- Job: the trailing arm that carries one hub-motor wheel of a 47 kg robot. One shape must serve left and right.
- Datum: x forward from the wheel's axle, heights from the floor, arm level.
- Pivot: x 96, height 59, in a fork with a 32.5 mm gap. Two flanged bushes, 12 mm outside and 10 long, flanges 18 × 1. The fork's bridge is 13 mm above the pivot, reaching 14 mm each way.
- Axle: height 70, 17 mm across, with level flats 14 mm apart. A steel cap, 46 × 30 × 10 mm, holds the lower flat; its two 6.6 mm holes are 30 mm apart.
- Spring: 26 mm outside, foot at x −50, height 77.
- Stops at x −50: 14 mm rubber pads, at heights 52 below and 92 above.
- Swing: 6 degrees each way.
- Worst load: 461 N up at the tyre, 55 mm outboard of the arm's middle.
- 300 a year.

The offset load rules this arm: 461 N at 55 mm twists it with 25 N m. I mill it from 30 mm thick aluminium, which fills the fork but for the flanges and 0.25 mm beside each. One set-up can then cut outline, axle seat and bush bore, so axle and pivot stay parallel.

The neck must pass under the fork's bridge, so its top is only 10 mm above the pivot. About 15 mm of depth remains, and the twist gives about 15 MPa there.

Over the axle the arm rises to leave 11 mm above the seat. Its underside stays 0.5 mm clear of the cap, so the two M6 screws clamp the flats and not the arm.

The tail has a 3 mm deep pocket that keeps the spring in place. Its underside slopes by 6 degrees and so lies flat on the lower pad when the wheel has dropped. The arm is symmetrical about its middle plane and fits either side.

The part in CadQuery (millimetres):

```python
"""Wheel carrier. The trailing arm of one wheel; it serves on either side."""

import math
import cadquery as cq

LEAD_IN = 0.5
SKIRT_T = 2
SKIRT_BOTTOM = 40
FLOOR_T = 6
FLOOR_Z = SKIRT_BOTTOM + SKIRT_T
FLOOR_TOP = FLOOR_Z + FLOOR_T
WHEEL_R = 70
AXLE_D = 17
AXLE_FLATS = 14
PIVOT_X, PIVOT_Z, SWING = 96, 59, 6  # degrees each way, which is 10 at the wheels
BUSH_D = 12
CARRIER_W = 30
CARRIER_TOP = 88
CARRIER_NOSE_R = 10
CARRIER_NECK_X = 44
TAIL_TOP = 80
AXLE_SEAT_R = 4
CAP_L = 46
CAP_PITCH = 30
CLAMP_GAP = 0.5
CAP_TOP = WHEEL_R - AXLE_FLATS / 2
BUFFER_T = 4
SPRING_X, SPRING_Z = -50, TAIL_TOP - 3
SPRING_D = 26
SPRING_SEAT_D = SPRING_D + 0.5


def polar(r, angle):
    return r * math.cos(math.radians(angle)), r * math.sin(math.radians(angle))


def carrier_blank():
    """A wheel carrier from the side. The underside of its tail lies level on the lower buffer when the wheel has dropped."""
    under, tail, slope = CAP_TOP + CLAMP_GAP, SPRING_X - CARRIER_W / 2 - 1, math.tan(math.radians(SWING))
    dropped = FLOOR_TOP + BUFFER_T
    dx, dz = polar(CARRIER_NOSE_R, -90 - SWING)
    heel, chin = (tail, dropped + (PIVOT_X - tail) * slope), (PIVOT_X + dx, PIVOT_Z + dz)
    knee, crown, neck = CAP_L / 2 + 7, CAP_L / 2 + 1, PIVOT_Z + CARRIER_NOSE_R
    return (
        cq.Workplane("XZ")
        .moveTo(*heel)
        .lineTo(PIVOT_X - (under - dropped) / slope, under)
        .lineTo(knee, under)
        .lineTo(knee + 8, chin[1] + (chin[0] - knee - 8) * slope)
        .lineTo(*chin)
        .threePointArc((PIVOT_X + CARRIER_NOSE_R, PIVOT_Z), (PIVOT_X, neck))
        .lineTo(CARRIER_NECK_X, neck)
        .lineTo(crown, CARRIER_TOP)
        .lineTo(-crown, CARRIER_TOP)
        .lineTo(-crown - 8, TAIL_TOP)
        .lineTo(tail, TAIL_TOP)
        .close()
        .extrude(CARRIER_W / 2, both=True)
        .edges("|Y")
        .filter(lambda e: tail + 1 < e.Center().x < chin[0] - 1)
        .fillet(7)
    )


axle_seat = (
    cq.Workplane("XZ", origin=(0, 0, CAP_TOP))
    .box(AXLE_D + 0.1, 2 * AXLE_FLATS, CARRIER_W + 2)
    .edges("|Y")
    .fillet(AXLE_SEAT_R)
)
bush = (
    cq.Workplane("XZ", origin=(PIVOT_X, 0, PIVOT_Z))
    .circle(BUSH_D / 2)  # H7
    .extrude(CARRIER_W, both=True)
)
cap_screws = cq.Workplane("XY").rarray(CAP_PITCH, 1, 2, 1).circle(6 / 2).extrude(CARRIER_TOP + 1)  # M6
spring_seat = (
    cq.Workplane("XY", origin=(SPRING_X, 0, SPRING_Z))
    .circle(SPRING_SEAT_D / 2)
    .extrude(TAIL_TOP - SPRING_Z)
)

carrier = (
    carrier_blank()
    .cut(axle_seat)
    .cut(bush)
    .edges("%CIRCLE")
    .filter(lambda e: e.IsClosed())
    .chamfer(LEAD_IN)
    .cut(cap_screws)
    .cut(spring_seat)
)

result = carrier
```
